Inside a full-face helmet, a tinted screen must swing 39° from in front of the eyes up into a gap between the shell and its foam liner, and come out by a forward pull for cleaning. It turns about a crosswise axis on two hubs of 11.4 mm diameter, which reach from 107.4 to 111.1 mm either side of the middle; each has a driving key 4 mm wide that reaches 15 mm ahead of the axis when the screen is down. The liner's outside is an ellipsoid about this axis, with a radius of 111.9 mm and a half width of 107.4 mm, cut off flat 106.4 mm either side of the middle, and the shell leaves room out to a radius of 117 mm. The wearer's nose rises to 3 mm below the axis at the middle; 40,000 are needed a year, proof against scratches from wiping.

The gap is only about 5 mm deep, so the screen must not sweep sideways as it turns. I shape it as an ellipsoid of revolution about the hinge axis: it then moves along its own surface. With an outer radius of 115.5 mm and a 2 mm wall, it keeps about 1.5 mm to shell and liner.

Smoked polycarbonate, injection moulded, stays tough at this thickness; a hard coat protects it from wiping. The lower edge is arched over the nose.

Each end is a fork, open to the rear, so a forward pull frees it. Its round seat is 11.5 mm across and its throat 10.2 mm, so it snaps over the hub by 0.6 mm a side. A 4.1 mm slit ahead of the seat takes the key, which turns the screen without relying on the snap's grip. The force to unclip it still needs a trial.

The part in FreeCAD (millimetres):

```python
"""Sun visor, drawn down. Its hinge axis runs along y through x = 22, z = 123; y = 0 is the middle, -x is forward and z is up."""

import math
import FreeCAD as App
import Part
from FreeCAD import Vector

LEAN = 0.7
SUN_PIVOT = Vector(22, 0, 123)
SUN_R, SUN_HALF, SUN_T, SUN_FLAT = 115.5, 111, 2, 108.3
SUN = [(-110, 150, 1), (-90, 112, 2), (-6, 111, 6), (2, 114.5, 6), (29, 114.5, 2), (29, 131.5, 2), (8, 131.5, 6), (-2, 150, 20), (-110, 222, 1)]
SIDE = App.Placement(Vector(0, 0, 0), App.Rotation(Vector(1, 0, 0), 90))
SUN_FRONT = App.Placement(
    SUN_PIVOT,
    App.Rotation(
        Vector(0, -1, 0),
        Vector(-math.sin(math.radians(4)), 0, math.cos(math.radians(4))),
        Vector(-math.cos(math.radians(4)), 0, -math.sin(math.radians(4))),
        "ZXY",
    ),
)
NOSE_RELIEF = [(-29, -12, 1), (0, 11, 15), (29, -12, 1)]  # seen from the front
HUB_D = 11.4
KEY = (15, 4)
BARB = 0.6


def outline(plane, corners, grow=0.0):
    """A closed wire through corners (x, y, radius), moved outward by grow."""
    points = [Vector(x, y, 0) for x, y, _ in corners]
    sides = list(zip(points, points[1:] + points[:1]))
    hand = math.copysign(1, sum(a.cross(b).z for a, b in sides))
    out = [(b - a).normalize().cross(Vector(0, 0, hand)) for a, b in sides]
    arcs = []
    for p, c, m, n in zip(points, corners, out[-1:] + out, out):
        convex = math.copysign(1, m.cross(n).z * hand)
        r = max(c[2] + convex * grow, min(c[2], 0.5))
        centre = p + (m + n) * ((grow - convex * r) / (1 + m.dot(n)))
        arcs.append([plane.multVec(centre + way * (convex * r)) for way in (m, (m + n).normalize(), n)])
    edges = []
    for arc, following in zip(arcs, arcs[1:] + arcs[:1]):
        edges.append(Part.Arc(*arc).toShape())
        edges.append(Part.LineSegment(arc[2], following[0]).toShape())
    return Part.Wire(edges)


def tapered(corners, plane, *levels):
    """The outline drawn from its plane through levels of (distance, grow)."""
    wires = [
        outline(plane.multiply(App.Placement(Vector(0, 0, far), App.Rotation())), corners, grow)
        for far, grow in levels
    ]
    return Part.makeLoft(wires, True, True)


def across(wire):
    """A side outline drawn through the whole helmet."""
    return Part.Face(wire).translated(Vector(0, -160, 0)).extrude(Vector(0, 320, 0))


def mirrored(corners):
    """A half outline, with its mirror image across y = 0."""
    return corners + [(x, -y) for x, y in corners[::-1] if y]


def globe(wall):
    """The sun visor's ellipsoid about its axis, less wall."""
    half = SUN_HALF - wall
    ellipse = Part.Ellipse(SUN_PIVOT, SUN_R - wall, half)
    profile = Part.Wire([
        Part.ArcOfEllipse(ellipse, -math.pi / 2, 0).toShape(),
        Part.ArcOfEllipse(ellipse, 0, math.pi / 2).toShape(),
        Part.LineSegment(SUN_PIVOT + Vector(0, half, 0), SUN_PIVOT - Vector(0, half, 0)).toShape(),
    ])
    return Part.Face(profile).revolve(SUN_PIVOT, Vector(0, 1, 0), 360)


def sun_outside():
    throat = HUB_D / 2 - BARB
    hub = Part.makeCylinder(HUB_D / 2 + 0.05, 320, Vector(0, -160, 0), Vector(0, 1, 0))

    # The key slot has a round front end and runs back into the hub
    r = KEY[1] / 2 + 0.05
    end = KEY[1] / 2 - KEY[0] - 1
    tip = Part.Arc(Vector(end, 0, r), Vector(end - r, 0, 0), Vector(end, 0, -r)).toShape()
    sides = Part.makePolygon([Vector(end, 0, -r), Vector(1, 0, -r), Vector(1, 0, r), Vector(end, 0, r)])
    key = across(Part.Wire([tip] + sides.Edges))

    points = [Vector(x, 0, z) for x, z in mirrored([(0, -throat), (3.4, -throat), (9, -throat - 2.4)])]
    mouth = across(Part.makePolygon(points + points[:1]))

    return (
        globe(0)
        .cut(tapered(NOSE_RELIEF, SUN_FRONT, (SUN_R - 15, -0.3), (SUN_R + 1, 0.2)))
        .cut(hub.fuse(key).fuse(mouth).translated(SUN_PIVOT))
    )


def sun_room():
    lean = math.radians(LEAN)
    flat = Part.makeCylinder(
        30, 10, SUN_PIVOT - Vector(0, SUN_FLAT, 0), Vector(-math.sin(lean), -math.cos(lean), 0)
    )
    return globe(SUN_T).cut(flat).cut(flat.mirror(Vector(0, 0, 0), Vector(0, 1, 0)))


visor = sun_outside().common(across(outline(SIDE, SUN))).cut(sun_room())

result = visor
Part.show(result)
```
